- Brings the inner end of a low-voltage aluminium winding out to a cable lug, in oil.
- Datum: limb axis, z = 0 on the top turns, front toward −y.
- The winding's bared end stands 2 mm proud at x = −22 mm, 20 mm wide, between 51.8 and 54.95 mm radius.
- From there it runs forward in a groove 24 mm wide with its roof at z = 6, open at y = −98. A pressboard pad 2 mm thick lies under it there, and parts it from the turns that it crosses.
- A steel clamp's edge lies at y = −92 from z = 10 up; keep the upright 20 mm from it. Under the clamp, the groove's roof is 4 mm of pressboard.
- The lug's palm, 16 mm wide with an M8 bolt, lies on a face at y = −122, bolt at z = 58.
- 57.7 A steady, 1.28 kA for 2 s.
- Nothing above z = 80.
- 4,500 a year.

The tail is welded to an aluminium strip, so it is aluminium too; 1350 conducts well and bends easily. A flat bar 20 × 2 mm runs at 57.7/40 = 1.4 A/mm².

The groove decides the thickness. The tail starts at z = 2, on top of the winding's raised end, and its upper face lies at z = 4, 2 mm under the roof. At 20 mm it has 2 mm on each side.

Its root is cut to a 51.8 mm radius, flush with the inside of the winding's end, so the weld follows the strip's full curve. It runs forward and turns up once, 4 mm inside the bend. The upright's inner face stands at y = −122, 30 mm from the clamp. The flat leg passes 6 mm under the clamp, behind 4 mm of pressboard and 2 mm of oil; round the pressboard's front edge the way is 6 + 6 = 12 mm. It is shortest at the root: the pressboard's bore, 51.75 mm in radius, ends right over it, and the clamp's rounded back edge stands above at z = 10.6, so that 10.6 − 4 = 6.6 mm of oil are left. The 3 kV with which a 0.4 kV winding is tested put 3/6.6 = 0.45 kV/mm on them; oil and the face of pressboard in it bear over 2.

The 9 mm hole for the M8 bolt has 12 mm of metal above its centre. Blanks are laser cut and tumbled, since sharp edges would cut paper. The tin is for the bolted lap with the copper lug; the root must be bare for the weld.

CAD program (build123d, mm):

```python
"""Start tail. Its origin lies at x = -22, z = 2 from the limb axis and the top turns."""

from build123d import *

FOOT_T = 6
FLOOR_T = 3
FLOOR_Z = FOOT_T + FLOOR_T
STEPS = ((94, 28), (84, 50), (70, 68), (54, 81), (38, 90))  # width and stack of the core's packets
CORE_W = STEPS[0][0]
LV_LAYERS = 4
LV_STRIP = (10, 3.15)
COIL_H = 280
END_RING_T = 10
PRESSED_H = COIL_H + 2 * END_RING_T
LV_IN = 51.5
LV_OUT = 66.5
LV_LAYER_T = (LV_OUT - LV_IN) / LV_LAYERS
CORE_FOOT_H = 22
FLOOR_PLAY = 7
PAD_T = 2
CLAMP_H = CORE_W + PAD_T
CLAMP_Z = FLOOR_Z + FLOOR_PLAY + CORE_FOOT_H
WINDOW_Z = CLAMP_Z + CLAMP_H
PRESS_Z = WINDOW_Z + PRESSED_H
COIL_Z = WINDOW_Z + END_RING_T
COIL_TOP = COIL_Z + COIL_H
TAIL_W = 20
TAIL_T = 2
TAIL_X = 22
TAIL_Z = COIL_TOP + PAD_T
LV_START = (-TAIL_X, LV_IN)
START_Z = PRESS_Z + 48
BARREL_D = 10
LEAD_Y = 117
START_Y = LEAD_Y + BARREL_D / 2
CLEAR = {4: 4.5, 5: 5.5, 6: 6.6, 8: 9, 10: 11, 12: 13}


def outline(*corners, plane=Plane.XY):
    """A closed outline of corners (u, v) or (u, v, radius)."""
    with BuildSketch(plane) as sketch:
        with BuildLine():
            Polyline(*[c[:2] for c in corners], close=True)
        make_face()
        for u, v, radius in (c for c in corners if len(c) == 3):
            fillet(sketch.vertices().sort_by_distance((u, v, 0))[0], radius)
    return sketch.sketch


def strip_r(layer_r):
    """The inside of the bare LV strip in a layer."""
    return layer_r + (LV_LAYER_T - LV_STRIP[1]) / 2


def coil_tail(x, layer_r, reach, hole_z):
    """Welded on a raised end of the LV winding, whose curve its root follows: out along -y above the other turns, then up to its bolt."""
    t, height = TAIL_T, hole_z + 12 - TAIL_Z
    with BuildPart() as part:
        extrude(outline((0, 0), (0, t), (-reach, t, 2 * t), (-reach, height), (-reach - t, height), (-reach - t, 0, 3 * t), plane=Plane.YZ), TAIL_W / 2, both=True)
        with Locations((-x, 0)):
            Hole(strip_r(layer_r))
        with Locations(Plane.XZ.offset(reach)), Locations((0, hole_z - TAIL_Z)):
            Hole(CLEAR[8] / 2)
    return part.part


result = coil_tail(*LV_START, START_Y, START_Z)
```
